The shell is the tube round a closed 750 W induction motor. It holds the stator, and lines up the two end shields that carry the rotor's bearings.

- Datum: the middle of the tube, x along its axis to the right.
- Stator core: 153.09 mm across, 70 mm long, from x = -35 to 35, with four flats 69 mm from the axis, at top, bottom, front and rear. It is pressed in from the right and needs a stop.
- End shields: sockets of 157.0 mm bore, 5 mm deep, their floors at x = -80 and 80.
- The rotor's air gap is only 0.35 mm, so sockets and stator must be true to each other.
- The motor lies in a saddle of 79 mm radius. Two M8 screws come from straight below at x = -50 and 40, into square nuts welded inside, 14 mm wide and 6.5 mm high.
- The leads leave through a 12 mm grommet at x = -48, 24 degrees to the rear of the bottom.
- Peak torque 5.5 N·m; fine dust outside.
- 3,000 a year.

Everything here depends on concentric diameters, so the shell is turned. S235 plate, rolled and seam-welded, is a cheap blank at this volume, and turning inside and out removes the weld bead.

The outside is 158 mm, to suit the saddle. The stator's seat is bored to 153.0 mm, which leaves a 2.5 mm wall and 0.09 mm of interference. The hoop stress is at most 0.09 / 153 × 210,000 = 124 MPa, well below yield at 235 MPa.

Left of x = -35 the wall is 3 mm thick, and this 0.5 mm step stops the core. The right end is 0.3 mm wider in bore over 30 mm, with a tapered mouth, so that the core enters straight before it starts to grip.

A spigot at each end, 156.96 mm across and 5 mm long, enters a shield with 0.04 mm of play. The screw holes are 9 mm and the lead hole 12 mm. All three lie clear of the pressed seat. The nut at x = 40 stands in the core's way in, but its top is 69.7 mm from the axis, so the core's lower flat passes it with 0.7 mm to spare.

The model, in OpenSCAD:

```openscad
// Motor shell.

$fn = 96;

SIDES = [-1, 1];
CLEAR_8 = 9;  // clearance hole for M8, ISO 273
NECK_X = -37;
MOTOR_SCREWS = [for (s = SIDES) NECK_X + s * 45];
MOTOR_X = -32;
SHELL_L = 160;
SHELL_R = 79;
SHELL_T = 2.5;
SOCKET = 5;
SOCKET_R = 78.5;
SHELL_LEFT_T = 3;            // the thicker left end stops the stator
SHELL_MOUTH = [0.15, 30, 2]; // the right end guides it in: wider by, deep, taper
STACK = 70;
LEAD_X = -80;
LEAD_ANGLE = -66;
LEAD_HOLE = 12;

end = SHELL_L / 2;
play = SHELL_MOUTH[0];
depth = SHELL_MOUTH[1];
taper = SHELL_MOUTH[2];
stop = SHELL_R - SHELL_LEFT_T;
seat = SHELL_R - SHELL_T;
spigot = SOCKET_R - 0.02;

// How far a drafted face leans over this depth.
function lean(depth, draft) = abs(depth) * tan(draft);

// Half section of the shell: [radius, position along the axis].
module section() {
    polygon([
        [spigot, -end],
        [stop, -end],
        [stop, -STACK / 2],
        [seat, -STACK / 2],
        [seat, end - depth - taper],
        [seat + play, end - depth],
        [seat + play, end - taper],
        [seat + play + lean(taper, 10), end],
        [spigot, end],
        // between the spigots for the shields
        [spigot, end - SOCKET],
        [SHELL_R, end - SOCKET],
        [SHELL_R, SOCKET - end],
        [spigot, SOCKET - end]
    ]);
}

difference() {
    rotate([0, 90, 0])
        rotate_extrude($fn = 360)
            section();

    for (x = MOTOR_SCREWS)
        translate([x - MOTOR_X, 0, -2 * SHELL_R])
            cylinder(d = CLEAR_8, h = 2 * SHELL_R);

    translate([LEAD_X - MOTOR_X, 0, 0])
        rotate([LEAD_ANGLE - 90, 0, 0])
            cylinder(d = LEAD_HOLE, h = 2 * SHELL_R);
}
```
